- The front of a pull-out drawer that carries a flat case.
- Datums: the plate's lower edge and the cabinet's centre plane.
- The cabinet is 416 mm wide; the next front starts 72 mm up.
- Shut, it must hide openings in the cabinet's posts, 175 to 195 mm either side of centre and up to 50 mm high at their inner edge, 40 mm at the outer.
- The case's handle and clasps need the middle 270 mm free from 29.5 mm up.
- Thumb catch at the left, centre line 40.5 mm up: a guide block 15 × 8.2 mm with 1 mm corners slides 4 mm to the right, starting with its left end 193 mm from centre. The catch grips the plate in a 3.1 mm gap and needs play. Its button covers heights 30 to 51 mm. A 2.8 mm spring in the block pushes it back to the left, and needs a seat on the plate at the right.
- A pull of 150 N on the shut drawer passes into the catch.
- 10,000 a year; knocks and wet gloves.

The middle must be low and the ends high, so the outline has a 27 mm waist and two 53 mm ears joined by 45° slopes. The waist is clear over about 300 mm. The ears stand 2 mm above the button. They are 22 mm wide at the top, and cover the post openings with 2 mm to spare at the top inner corner: 175 mm from centre the slope is 52 mm high. With 20 mm ears it would be just 50 mm high there, and a drawer that sits a little low would show that corner. The wider ears still leave the middle 270 mm free. At 396 mm wide the plate stays 10 mm inside the cabinet on each side.

I blank it from 2.5 mm S355. At 10,000 a year a die pays, and the flat outline with its slot needs no bending. All outer corners have a 4 mm radius for hands and powder.

The slot is 19 × 8.8 mm: the 15 mm block plus 4 mm of travel, and 0.3 mm of play above and below. Its ends are the catch's stops. The 2.5 mm thickness leaves 0.3 mm on each face in the catch's gap, enough for powder. The narrowest metal round the slot is 4.7 mm, at the slope. That is 1.9 times the thickness. With 20 mm ears the slope would be 1.4 mm nearer and leave 3.3 mm, 1.3 times the thickness, which would need care in the die.

CAD program (OpenSCAD, mm):

```openscad
// Front plate. Its back lies on y = 0. The slot guides and stops the catch, and seats its spring.

$fn = 96;

WIDTH = 416;
SIDE = WIDTH / 2;
FRONT_W = 396;
FRONT_T = 2.5;
EAR_H = 53;
EAR_W = 22;
WAIST_H = 27;  // the slopes pass 2 mm above the post openings
FRONT_R = 4;
CATCH_X = -SIDE + 15;
CATCH_Z = 40.5;
CATCH_TRAVEL = 4;
CATCH_PLAY = 0.3;  // the play is on each side, with room for the powder
RUNNER_L = 15;  // the catch's guide block, which slides in the slot
RUNNER_H = 8.2;
RUNNER_R = 1;
SLOT_L = RUNNER_L + CATCH_TRAVEL;
SLOT_H = RUNNER_H + 2 * CATCH_PLAY;

half = FRONT_W / 2;
slope = EAR_H - WAIST_H;
ear = [[half, 0], [half, EAR_H], [half - EAR_W, EAR_H], [half - EAR_W - slope, WAIST_H]];

module plate() {
    // rounds the outer and the inner corners
    offset(r = FRONT_R)
        offset(r = -2 * FRONT_R)
            offset(delta = FRONT_R)
                polygon(concat(ear, [for (i = [len(ear) - 1 : -1 : 0]) [-ear[i][0], ear[i][1]]]));
}

module slot() {
    translate([CATCH_X + SLOT_L / 2, CATCH_Z])
        offset(r = RUNNER_R)
            square([SLOT_L - 2 * RUNNER_R, SLOT_H - 2 * RUNNER_R], center = true);
}

rotate([90, 0, 0])
    linear_extrude(FRONT_T)
        difference() {
            plate();
            slot();
        }
```
